We need the rotor shaft of a brushed pump motor; its upper end works in chlorinated pool water. Heights are from the lower bearing's lower face.

Lower bearing: 6 mm bore, 0 to 6. Commutator: 9 mm bore, 12.3 to 28.3. Lamination stack: 10 mm bore, 41 to 79. Upper bearing: 10 mm bore, 93.5 to 99.5. Two lip seals for 8 mm: 102.2 to 116.2. The plastic impeller has an 8 mm socket, 12 mm deep, with a flat 3.2 mm from the axis; its floor rests at 156.2, and an M4 countersunk screw reaches 7.9 mm below that.

Commutator and stack go on from below, the upper bearing from above over the seals' track, which must not be scratched. The shaft turns at 2,500 rpm with 0.25 N m, 0.6 at peak, and 35 N of downward thrust. Quantity: 50,000 a year.

The wet end rules out plain steel, so the whole shaft is stainless 316. It is turned from bar, with bearing seats and seal track ground.

The diameters follow the order of assembly. From below they rise from 6 to 9, 10 and 12 mm, so the commutator stops at 28.3 mm and the stack at 79 mm, each against its own shoulder. Each is pressed over its own knurl: plain seats of the bores' own 9 and 10 mm would have no sure grip, while 0.6 N m puts 120 N on the stack's bore. Both knurls are rolled, with 30 straight ridges 10 mm long, halfway along each bore: from 15.3 to 25.3 mm and from 55 to 65 mm. They are raised 0.08 mm in diameter, and 0.05 to 0.1 mm is allowed. The 6 mm tail's shoulder passes the thrust to the lower bearing.

From above, the seal track is 8 mm and the bearing seat 10 mm, so the bearing passes 1 mm clear of the track all round. A cone 1.5 mm long joins them.

The end has a flat 13 mm long, 1 mm more than the socket, and M4 thread 10 mm deep for the screw. At 0.6 N m this end, taken as a 6.4 mm tube with a 4 mm bore, since the flat lies 3.2 mm from the axis, sees about 14 MPa. The track isn't hardened, so its wear under the lips needs a life test.

The part in CadQuery (millimetres):

```python
"""Pump shaft."""

import cadquery as cq

FORK_H = 5.5
NECK_RIM = 2.2
NECK_TIP = 2
NECK_TOP = FORK_H + NECK_RIM + NECK_TIP
NOSE_WEB_T = 1.5
LIP_W = 7
PUMP_RAIL_Z = 124
HUB_TOP = 174.5
HUB_FLOOR = 4.3
COLLAR_SPIGOT = 3
STACK_Z = 55
STACK_L = 38
COMMUTATOR_Z = 26.3
COMMUTATOR_L = 16
SHAFT_D, SHAFT_SEAT_D, SHAFT_TAIL_D, SHAFT_Z, SHAFT_FLAT, SHAFT_FLAT_L = 8, 10, 6, 14, 3.2, 13
SHAFT_COLLAR_D, COMMUTATOR_SEAT_D = 12, 9
KNURL_L, KNURL_RISE, KNURL_RIDGES, KNURL_RIDGE_W = 10, 0.08, 30, 0.4  # straight knurls; the rise is in diameter, 0.05 to 0.1
SHAFT_TOP = HUB_TOP - HUB_FLOOR
SHAFT_TAP_L, SHAFT_DRILL_L = 10, 13
B626 = (6, 19, 6, 10.2)
B6900 = (10, 22, 6, 13.8)
TRACK_STEP = 1.5  # length of the cone below the two seals, where the shaft widens to the bearing's seat, so the bearing passes clear over the lips' track
WAVE_H = 1.2
PUMP_SEAL_Z = PUMP_RAIL_Z + NECK_TOP - COLLAR_SPIGOT - 0.5 - 2 * LIP_W
PUMP_BEARING_Z = PUMP_SEAL_Z - NOSE_WEB_T - WAVE_H - B6900[2]
BEARING_FIT = 0.006


def turned(points):
    """The outline (r, z) revolved about z."""
    return cq.Workplane("XZ").polyline(points).close().revolve(360, (0, 0), (0, 1))


def pump_shaft_steps():
    """Diameter, lower and upper end of the shaft's tail, commutator seat, stack seat, collar, bearing seat and seal track, from z = 0 at its lower end."""
    levels = [z - SHAFT_Z for z in (SHAFT_Z, SHAFT_Z + B626[2], COMMUTATOR_Z + COMMUTATOR_L, STACK_Z + STACK_L, PUMP_BEARING_Z, PUMP_BEARING_Z + B6900[2], SHAFT_TOP)]
    return list(zip((SHAFT_TAIL_D + BEARING_FIT, COMMUTATOR_SEAT_D, SHAFT_SEAT_D, SHAFT_COLLAR_D, B6900[0] + BEARING_FIT, SHAFT_D), levels, levels[1:]))


def make_pump_shaft():
    """z = 0 is its lower end; the constants ending in _Z, HUB_TOP and SHAFT_TOP count from 14 mm below it.
    Commutator and stack are each pressed over a knurl of their own, up to a shoulder."""
    *lower, (collar, _, high), (seat, _, step), (track, _, top) = pump_shaft_steps()
    outline = [point for d, z0, z1 in lower for point in ((d / 2 - 0.3, z0), (d / 2, z0 + 0.3), (d / 2, z1))]
    outline += [(collar / 2, outline[-1][1]), (collar / 2, high), (seat / 2, high), (seat / 2, step), (track / 2, step + TRACK_STEP), (track / 2, top - 1.5), (track / 2 - 0.6, top)]
    shaft = turned([(0, 0), *outline, (2.2, top), (2, top - 0.3), (2, top - SHAFT_TAP_L), (1.65, top - SHAFT_TAP_L), (1.65, top - SHAFT_DRILL_L), (0, top - SHAFT_DRILL_L - 1)])
    for d, middle in ((COMMUTATOR_SEAT_D, COMMUTATOR_Z + COMMUTATOR_L / 2), (SHAFT_SEAT_D, STACK_Z + STACK_L / 2)):  # a knurl halfway along each bore
        knurl = (
            cq.Workplane("XY", origin=(0, 0, middle - SHAFT_Z - KNURL_L / 2))
            .polarArray((d + KNURL_RISE) / 2 - 0.5, 0, 360, KNURL_RIDGES)
            .rect(1, KNURL_RIDGE_W)
            .extrude(KNURL_L)
        )
        shaft = shaft.union(knurl)
    flat = cq.Workplane("XY").box(SHAFT_D, SHAFT_D, SHAFT_FLAT_L, centered=(False, True, False))
    return shaft.cut(flat.translate((SHAFT_FLAT, 0, top - SHAFT_FLAT_L)))


result = make_pump_shaft()
```
